We need a cover for the belt drive on the left cheek of a robot wrist. It keeps weld spatter and splashing water out (IP65) and comes off whenever the belt is set or changed.

Datum is the tilt axis on the cheek's flat face. A second shaft lies 330 mm behind it. The face follows a band round circles of radius 126 at the tilt axis and 84 at the second shaft, and can be tapped anywhere along its edge.

Under the cover:
- at the tilt axis, a reducer flange of radius 104, 13 high, with screw heads to radius 101 and 21 high
- at the second shaft, a bearing flange of radius 58
- pulleys of radius 36 on both shafts, whose ends turn 61 above the face

The wrist reaches into car bodies, so keep the cover flat. It may get knocked. 150 a year.

A knock must not push the cover onto a turning shaft, so I want a stiff shell rather than thin sheet. At 150 a year that is a sand casting in A356 with 5 mm walls. Its sides lean 8° and lift easily from the sand.

The inside is 65 deep, 4 clear of the shaft ends, which makes the cover 70 high. At the reducer the mouth has a radius of 108.6 and still clears the flange at its full height.

The rim is faced and leaves a land about 17 wide for liquid sealant, which needs no groove and fills small marks. Nine M5 screws hold the 8 mm flange, each on a spot-faced seat, because the surface round it stays as cast. The longest gap between screws is 193 mm, along the straight sides. There the seal relies on the stiff rim and the sealant, so that is where I would test for water first.

The part in CadQuery (millimetres):

```python
"""Left cover."""

import math
import cadquery as cq


def polar(r, angle, x=0, y=0):
    return x + r * math.cos(math.radians(angle)), y + r * math.sin(math.radians(angle))


STOCK = 3
DRAFT = 2
SPOT_FACE = 1.5
CLEARANCE = {3: 3.4, 4: 4.5, 5: 5.5, 6: 6.6, 8: 9, 10: 11, 12: 13.5, 16: 17.5, 20: 22, 24: 25}
A5_CROSS_X = -330
LEFT_COVER = [(0, 0, 126), (A5_CROSS_X, 0, 84)]
COVER_DEPTH, COVER_WALL, COVER_RIM, COVER_SLOPE = 70, 5, 14, 8  # the floor stands 4 clear of the shaft ends
COVER_FLANGE, COVER_SEAT_D = 8, 10  # spot-faced under each screw head
LEFT_COVER_BOLTS = (5, [polar(119, a) for a in (-90, -30, 30, 90)] + [(-165, -99), (-165, 99)] + [polar(77, a, A5_CROSS_X) for a in (110, 180, 250)], COVER_FLANGE - SPOT_FACE)


def hull(circles, grow=0, z=-STOCK):
    """The outline of a band laid anticlockwise round two circles (x, y, r), the larger one on the right."""
    (x1, y1, r1), (x2, y2, r2) = [(x, y, r + grow) for x, y, r in circles]
    a = 180 - math.degrees(math.acos((r1 - r2) / (x1 - x2)))
    return (
        cq.Workplane("XY", origin=(0, 0, z))
        .moveTo(*polar(r1, -a, x1, y1))
        .threePointArc((x1 + r1, y1), polar(r1, a, x1, y1))
        .lineTo(*polar(r2, a, x2, y2))
        .threePointArc((x2 - r2, y2), polar(r2, -a, x2, y2))
        .close()
    )


def cover_skin(circles):
    flange = hull(circles).extrude(COVER_FLANGE + STOCK, taper=DRAFT)
    return (
        hull(circles, 2 - COVER_RIM)
        .extrude(COVER_DEPTH + STOCK, taper=COVER_SLOPE)
        .faces(">Z").edges().fillet(10)
        .union(flange)
    )


def cover_room(circles):
    return (
        hull(circles, 2 - COVER_RIM - COVER_WALL)
        .extrude(COVER_DEPTH - COVER_WALL + STOCK, taper=COVER_SLOPE)
        .faces(">Z").edges().fillet(10 - COVER_WALL)
    )


def cover_cuts(circles, bolts):
    """The rim facing, the screw holes and their seats."""
    d, points, grip = bolts
    rim = hull(circles, 4, z=-STOCK - 6).extrude(STOCK + 6)
    holes = (
        cq.Workplane("XY", origin=(0, 0, -STOCK - 1))
        .pushPoints(points)
        .circle(CLEARANCE[d] / 2)
        .extrude(COVER_FLANGE + STOCK + 2)
    )
    screw_seats = (
        cq.Workplane("XY", origin=(0, 0, grip))
        .pushPoints(points)
        .circle(COVER_SEAT_D / 2)
        .extrude(SPOT_FACE + 1)
    )
    return rim, holes, screw_seats


cover = cover_skin(LEFT_COVER).cut(cover_room(LEFT_COVER))
for tool in cover_cuts(LEFT_COVER, LEFT_COVER_BOLTS):
    cover = cover.cut(tool)

result = cover
```
